A cat toy wears a furry ring round its 45 mm ball, like an animal's body. The ring is made of an upper and a lower half that meet at a flat seam through the ball's centre. Design the halves, 400,000 a year; one part for both would be welcome.

From the ball's centre, with x toward the tail: a clear support inside the front has a 30.4 mm outer radius and stands 5 mm above and below the seam. A clear yoke runs round the back from side to side, 28 mm in outer radius. At the sides its edges stand 9.5 mm above and below the seam at 26.5 mm radius, and its round bosses reach 29 mm. At the back a tail socket passes through the seam, 12 mm across at x 30 and 10.6 mm at x 41, where a 15 mm plug head seats on the socket's end and traps the ring. At the front two ear tabs, each 5.2 × 3.6 mm, pass through side by side, centred on the seam. The floor is 22.5 mm below the centre, and the ball must reach it either way up. Fur mustn't touch the ball. Cats will claw and bite it.

Knitted plush, 1.2 mm thick, is stretched over a tufted ring pad, heat-set and trimmed at the seam. Forming gives the round body without darts. The shape is the same on both sides of the seam, so one panel turned over makes the other half.

The section rises to between 11 and 14 mm, plus tufts of up to 3 mm. That leaves about 5 mm of ball beyond the fur, above and below. The outside is fullest at the tail, 41 mm in radius, and 37 to 38 mm at the sides and nose.

At the top the cloth rolls inward over a 2.2 mm lip and runs down to the lining. The lip stays at 25 mm radius or more, clear of the ball, and the pile fades out before the lining.

Half of an 11.6 mm round opening fits the tail socket, and half of a 12 × 6 mm one takes both ear tabs. Their edges are turned in; the rest of the seam is overcast edge to edge.

CAD program (build123d, mm):

```python
"""Fur panel. The upper half of the band; the same panel, turned over, is the lower one. The two are overcast edge to edge, as fur is, so only the openings have a turning."""

import functools
import math
import random
from build123d import *

BALL_R = 22.5
SOCKET_BASE_D = 12
BOW_HALF = 5
FUR_T, FUR_LIP_R, FUR_SAG = 1.2, 2.2, 0.4
SLEEVE_D, EAR_SLOT = 11.6, (12, 6, 2.5)  # openings in the seam, for the tail socket and the ears' tabs
FUR_ROWS = [(29, 25, 41, 13), (29.5, 25.5, 39.5, 14), (30.4, 26.7, 37, 12.3), (30.4, 25.7, 37.7, 11.5), (30.4, 25.5, 37.5, 11)]
FUR_STEP, FUR_POINTS, SLEEVE_SECTOR = 2, 32, 18
TUFTS, TUFT_L, TUFT_W, TUFT_H = 310, 8, 2, 3


@functools.cache
def fur_sections():
    """For each step round the band, the (radius, height) points of its section from the outer seam over the top to the lining, with their normals."""
    masters = []
    for lining, lip, outer, high in FUR_ROWS:
        roll = [Vector(lip + FUR_LIP_R, high - FUR_LIP_R) + Vector(FUR_LIP_R, 0).rotate(Axis.Z, turn) for turn in (110, 170, 225)]
        line = Edge.make_spline([(outer, 0), (outer - 0.3, 0.4 * high), (outer - 1.8, 0.82 * high), ((outer + lip) / 2, high + 0.2), *roll,
                                 (lining - 0.6, BOW_HALF + 0.4), (lining, BOW_HALF / 2), (lining, 0)], tangents=[(0, 1), (0, -1)])
        masters.append([(line @ (k / FUR_POINTS), line % (k / FUR_POINTS)) for k in range(FUR_POINTS + 1)])

    # Tufts lie from the seam toward the lip, swept a little toward the ears. Those on the seam go on in the other panel.
    span, mean_r, pile_share, dice, tufts = 38, 35, 0.7, random.Random(1), []
    for k in range(TUFTS):
        angle, along, high = k * 137.5 + dice.uniform(-2, 2), (k + 0.5) / TUFTS * pile_share * span, TUFT_H * dice.uniform(0.5, 1)
        lay = math.radians(dice.uniform(-20, 20) + 18 * math.sin(math.radians(angle)) * min(along / TUFT_L, 1))
        tufts += [(angle, along, lay, high), (-angle, -along, lay + math.pi, high)]

    def pile(angle, along):
        highest = 0
        for at_angle, at, lay, high in tufts:
            aside, ahead = math.radians((angle - at_angle + 180) % 360 - 180) * mean_r, along - at
            if abs(aside) < TUFT_L and abs(ahead) < TUFT_L:
                length, width = ahead * math.cos(lay) + aside * math.sin(lay), aside * math.cos(lay) - ahead * math.sin(lay)
                highest = max(highest, high * (1 - math.hypot(length / (TUFT_L if length < 0 else TUFT_L / 2), width / TUFT_W)))
        return highest

    def share(angle, along):
        """The pile ends at the lining, and lies flat round the tail's sleeve and the ears' roots."""
        from_tail = math.radians(min(angle, 360 - angle)) * mean_r
        ramps = ((pile_share - along / span) * 4, (math.hypot(from_tail, along) - SOCKET_BASE_D / 2 - 1) / 3,
                 (math.hypot((math.pi * mean_r - from_tail) / 2, along) - EAR_SLOT[1] / 2 - 1) / 3)
        return math.prod(min(max(ramp, 0), 1) for ramp in ramps)

    angles, stations = range(0, 360, FUR_STEP), [span * k / FUR_POINTS for k in range(FUR_POINTS + 1)]
    heights = {angle: [pile(angle, along) * share(angle, along) for along in stations] for angle in angles}
    for _ in range(4):  # the cloth bridges narrow partings between tufts
        heights = {angle: [max(high, (left + right) / 2 - FUR_SAG) for left, high, right in zip(*[heights[(angle + step) % 360] for step in (-FUR_STEP, 0, FUR_STEP)])]
                   for angle in angles}

    sections = {}
    for angle in angles:
        from_tail = min(angle, 360 - angle)
        row = min(from_tail // 45, len(FUR_ROWS) - 2)
        blend = (1 - math.cos(math.pi * (from_tail / 45 - row))) / 2
        sections[angle] = []
        for high, (p, u), (q, v) in zip(heights[angle], masters[row], masters[row + 1]):
            way = (u + (v - u) * blend).normalized()
            normal = Vector(way.Y, -way.X)
            sections[angle].append((p + (q - p) * blend + normal * high, normal))
    return sections


def fur_line(angle, depth):
    """The band's section at that angle, so far under its face."""
    points = [p - normal * depth for p, normal in fur_sections()[angle % 360]]
    return Edge.make_spline([Vector(p.X, 0, p.Y * (0 < k < FUR_POINTS)).rotate(Axis.Z, angle) for k, p in enumerate(points)], parameters=list(range(FUR_POINTS + 1)))


def seam_opening(turn, grow):
    """The tail's (0) or the ears' (180) opening through the band, so much larger all round."""
    with BuildPart() as opening:
        with BuildSketch(Plane.YZ.rotated((0, 0, turn)).offset(BALL_R)):
            if turn:
                RectangleRounded(EAR_SLOT[0] + 2 * grow, EAR_SLOT[1] + 2 * grow, EAR_SLOT[2] + grow)
            else:
                Circle(SLEEVE_D / 2 + grow)
        extrude(amount=BALL_R)
    return opening.part


def fur_steps(start, end):
    return range(start, end + 1, FUR_STEP)


def cloth(angle):
    face, back = fur_line(angle, 0), fur_line(angle, FUR_T)
    return Face(Wire([face, Edge.make_line(face @ 1, back @ 1), back, Edge.make_line(back @ 0, face @ 0)]))

def filled(angle):
    line = fur_line(angle, FUR_T / 2)
    return Face(Wire([line, Edge.make_line(line @ 1, line @ 0)]))

sectors = []
for turn in (0, 180):
    steps = fur_steps(turn - SLEEVE_SECTOR, turn + SLEEVE_SECTOR)
    with BuildPart() as turning:
        loft([filled(a) for a in steps[1:-1]], ruled=True, clean=False)
        add(seam_opening(turn, FUR_T), mode=Mode.INTERSECT, clean=False)
    with BuildPart() as sector:
        loft([cloth(a) for a in steps], ruled=True, clean=False)
        add(turning, clean=False)
        add(seam_opening(turn, 0), mode=Mode.SUBTRACT, clean=False)
    sectors.append(sector.part)
with BuildPart() as panel:
    add(sectors, clean=False)
    for turn in (0, 180):
        loft([cloth(a) for a in fur_steps(turn + SLEEVE_SECTOR, turn + 180 - SLEEVE_SECTOR)], ruled=True, clean=False)

result = panel.part
```
